Half of a gear case that is also the swinging arm of a robot's drive wheel; a flat cover closes it. Axes from the wheel's axle, mm: x rearward, y up, z outward from the case's inner face.

1. Axle in a 5 x 9 x 5 bush; a second bush sits in the cover at z 12.4. The wheel's hub ends at z -4.2 and brings 63 N at z -9.3.
2. Gears within z 2.3 to 13.6: 39.5 across on the axle, 29.6 at (-23.2, 6.0), 22.7 at (-37.7, -4.7); the last two on 2 x 16 pins.
3. Motor at (-50, 2): 6.4 spigot, M2.5 holes 17 apart.
4. Pivot pin 3.97 at (-70, 0); bracket wall at z -20.7.
5. Spring: 24 N rearward at (-62, 28.5), z 12.5.
6. Drop ends after 22 degrees against a wall at x -76.6, below y -6, with about 46 N. It must then push a switch lever, tip at (-57.6, 21), z -5.2, back 3. At the upper end, as drawn, the case's top bears on a rib of the bracket that ends at y 22.5, x 0 to 7, z 2 to 4.4; this takes most of the wheel's load.
7. 60,000 yearly.

Bearing seats, gear centres and arm loads all depend on one stiff piece, so it is moulded in glass-filled nylon, PA6-GF30.

The outline is a band round the gears with 1.8 mm walls, which leaves 1 mm outside the teeth. The tray is 14 mm deep with a 2 mm floor. Blind holes hold the gear pins, so the cover shuts them in.

The wheel overhangs, so the inner bush carries 63 x 21.7 / 12.3 = 111 N, or 4.4 MPa on 5 x 5 mm. Its boss reaches to z -4, just short of the hub.

A 9.2 mm boss runs to z -20.3 for the pivot and leaves 0.4 mm to the bracket. It bears only in its last 4 mm.

A 3 mm plate at the open side forms the spring's horn and a heel. The horn is 7.7 mm wide 8.5 mm below the hook: 24 x 8.5 / 29.6 = 7 MPa. The heel is a 2.5 mm radius set 11 mm under the pivot, and meets the wall at 21.8 degrees. A long peg from the horn reaches inboard to the switch lever.

CAD program (build123d, mm):

```python
"""Left wheel case."""

from math import acos, atan2, cos, degrees, dist, radians, sin, tan
from build123d import *

DRAFT = 0.6
THIN = 1.8
SMALL_PILOT = 1.75
SMALL_BOSS_D = 4.4
MOTOR_WALL = 1.5
BUSH_PRESS = 0.04
CHAMFER = 0.4
WHEEL_STAGES = ((0.5, 12, 44), (0.6, 12, 48), (0.8, 12, 48))
PIN_FLOOR = 0.8
PIN_HOLE = 2.02
CASE_X = 125
CASE_DEPTH = 14
PIVOT, PIVOT_PIN, WHEEL_MOTOR_AT, SECOND_GEAR_ANGLE = (-70, 0), (3.97, 46.6), (-50, 2), 165.5
HEEL, HEEL_R, PEG, PEG_R, SPRING_EYE, HORN_T = (-70, -11), 2.5, (-65, 23.5), 2, (-62, 28.5), 3
CASE_SCREWS = [(-63.8, 0), (-40, 17.5), (21, 13), (-20, -19.5)]
HUB_SEAT = (-16, -4.2)
GEAR_SEAT = (2.8, 9.6)
AXLE_BUSH_Z = GEAR_SEAT[0] - 5.15
CARRIER_X = (104.3, 144.5)
LIFT_SWITCH_X = 114.8


def polar(r, angle, about=(0, 0)):
    return about[0] + r * cos(radians(angle)), about[1] + r * sin(radians(angle))


def heading(a, b):
    return degrees(atan2(b[1] - a[1], b[0] - a[0]))


def centres(stage):
    return stage[0] * (stage[1] + stage[2]) / 2


def ratio(stage):
    return stage[2] / stage[1]


def gear_train(stages, motor, last_angle, side):
    """Places and turns of the four shafts, from the motor to the output, which stands at the origin with a tooth along x."""
    second = polar(centres(stages[2]), last_angle)
    a, b, span = centres(stages[1]), centres(stages[0]), dist(second, motor)
    first = polar(a, heading(second, motor) + side * degrees(acos((a * a + span * span - b * b) / (2 * a * span))), second)
    places, turns = [motor, first, second, (0, 0)], [0]
    for k in (2, 1, 0):
        way = heading(places[k + 1], places[k])
        turns.insert(0, way + 180 + 180 / stages[k][1] + (way - turns[0]) * ratio(stages[k]))
    return places, turns


WHEEL_SHAFTS, WHEEL_TURNS = gear_train(WHEEL_STAGES, WHEEL_MOTOR_AT, SECOND_GEAR_ANGLE, 1)
WHEEL_MOTOR_TURN = heading(*WHEEL_SHAFTS[:2]) + 90
WHEEL_MOTOR_SCREWS = [polar(r, WHEEL_MOTOR_TURN, WHEEL_MOTOR_AT) for r in (8.5, -8.5)]  # 370 motor face
CASE_CIRCLES = [(0, 0, 22.6), (*WHEEL_SHAFTS[2], 17.6), (*WHEEL_MOTOR_AT, 14.4), (*PIVOT, 5), (*WHEEL_SHAFTS[1], 14.2)]


def outline(*points):
    with BuildSketch() as sketch:
        with BuildLine():
            Polyline(*points, close=True)
        make_face()
    face = sketch.face()
    return face if face.normal_at().Z > 0 else -face


def hull(*circles, grow=0):
    """The outline that a band takes round circles (x, y, r), given counterclockwise."""
    circles = [((x, y), r + grow) for x, y, r in circles]
    pairs = list(zip(circles, circles[1:] + circles[:1]))
    normals = [heading(a, b) - degrees(acos((ra - rb) / dist(a, b))) for (a, ra), (b, rb) in pairs]
    with BuildSketch() as sketch:
        with BuildLine():
            for k, ((a, ra), (b, rb)) in enumerate(pairs):
                start, end = normals[k - 1], normals[k]
                ThreePointArc(polar(ra, start, a), polar(ra, start + (end - start) % 360 / 2, a), polar(ra, end, a))
                Line(polar(ra, end, a), polar(rb, end, b))
        make_face()
    return sketch.face()


def prism(face, z0, z1):
    return Solid.extrude(face.moved(Pos(0, 0, z0)), (0, 0, z1 - z0))


def tapered(face, z0, z1, angle=DRAFT):
    """An extrusion with draft: the outline stands at z0 and narrows toward z1."""
    body = prism(face, z0, z1)
    sides = [f for f in body.faces() if abs(f.normal_at().Z) < 0.5]
    return body.draft(sides, Plane((0, 0, z0), z_dir=(0, 0, z1 - z0)), angle)


def rod(at, d, z0, z1):
    return Solid.make_cylinder(d / 2, abs(z1 - z0), Plane((*at, min(z0, z1))))


def post(at, d, z0, z1, angle=DRAFT):
    """A boss or core pin, d across at z0, narrowing toward z1."""
    return Solid.make_cone(d / 2, d / 2 - abs(z1 - z0) * tan(radians(angle)), abs(z1 - z0), Plane((*at, z0), z_dir=(0, 0, z1 - z0)))


def lead_in(at, d, z, inward):
    """The chamfer at the mouth of a bore that runs up (1) or down (-1) from z."""
    return post(at, d + 2 * CHAMFER, z, z + inward * (CHAMFER + 0.1), 45)


def cut(*solids):
    add(solids, mode=Mode.SUBTRACT)


(u, v), (eye_u, eye_v), fin = PIVOT, SPRING_EYE, CASE_DEPTH - HORN_T
inboard = CARRIER_X[0] + 0.4 - CASE_X
with BuildPart() as case:
    add(tapered(hull(*CASE_CIRCLES), CASE_DEPTH, 0))
    # Horn with the spring's hook and the peg for the lift switch; heel for the drop stop
    horn = outline((u - 2, v + 3), (eye_u + 7, 10), (eye_u, 20), (eye_u, eye_v + 3.5), (eye_u - 5.5, eye_v + 3.5), (eye_u - 5.5, eye_v + 1.8), (eye_u - 3.6, eye_v + 0.8), (eye_u - 3.6, eye_v - 0.8), (eye_u - 7, eye_v - 3))
    add([prism(horn, fin, CASE_DEPTH), prism(hull((u, v, 4.5), (*HEEL, HEEL_R)), fin, CASE_DEPTH), post(PEG, 2 * PEG_R + 0.3, fin, LIFT_SWITCH_X + 3.5 - CASE_X)])
    add([post(PIVOT, 9.2, 0, inboard), post((0, 0), 13.4, 0, HUB_SEAT[1] + 0.2)])
    add([post(at, SMALL_BOSS_D + 0.8, CASE_DEPTH, 0) for at in CASE_SCREWS[1:]])
    room = tapered(hull(*CASE_CIRCLES, grow=-THIN), CASE_DEPTH, 2)
    cut(room - post(PIVOT, 8.8, 2, CASE_DEPTH) - [post(at, SMALL_BOSS_D + 0.4, 2, CASE_DEPTH) for at in CASE_SCREWS])
    add([rod(WHEEL_SHAFTS[1], 4.6, 2, 2.85), rod(WHEEL_SHAFTS[2], 4.6, 2, 2.15)])
    cut(rod((0, 0), 9 - BUSH_PRESS, AXLE_BUSH_Z, 3), rod((0, 0), 6, -10, 0), rod(PIVOT, PIVOT_PIN[0] + 0.2, inboard, 0), post(PIVOT, 5.2, CASE_DEPTH, inboard + 4))
    cut(rod(WHEEL_MOTOR_AT, 6.5, 0, 2), *[rod(at, 2.8, 0, 2) for at in WHEEL_MOTOR_SCREWS], *[rod(at, PIN_HOLE, PIN_FLOOR, 3) for at in WHEEL_SHAFTS[1:3]])
    cut(*[rod(at, 5.4, MOTOR_WALL, 2) for at in WHEEL_MOTOR_SCREWS], *[post(at, SMALL_PILOT, CASE_DEPTH, 3) for at in CASE_SCREWS])
    cut(lead_in((0, 0), 9, 2, -1), lead_in(PIVOT, PIVOT_PIN[0] + 0.2, inboard, 1), lead_in(WHEEL_SHAFTS[1], PIN_HOLE, 2.85, -1), lead_in(WHEEL_SHAFTS[2], PIN_HOLE, 2.15, -1))

result = case.part
```
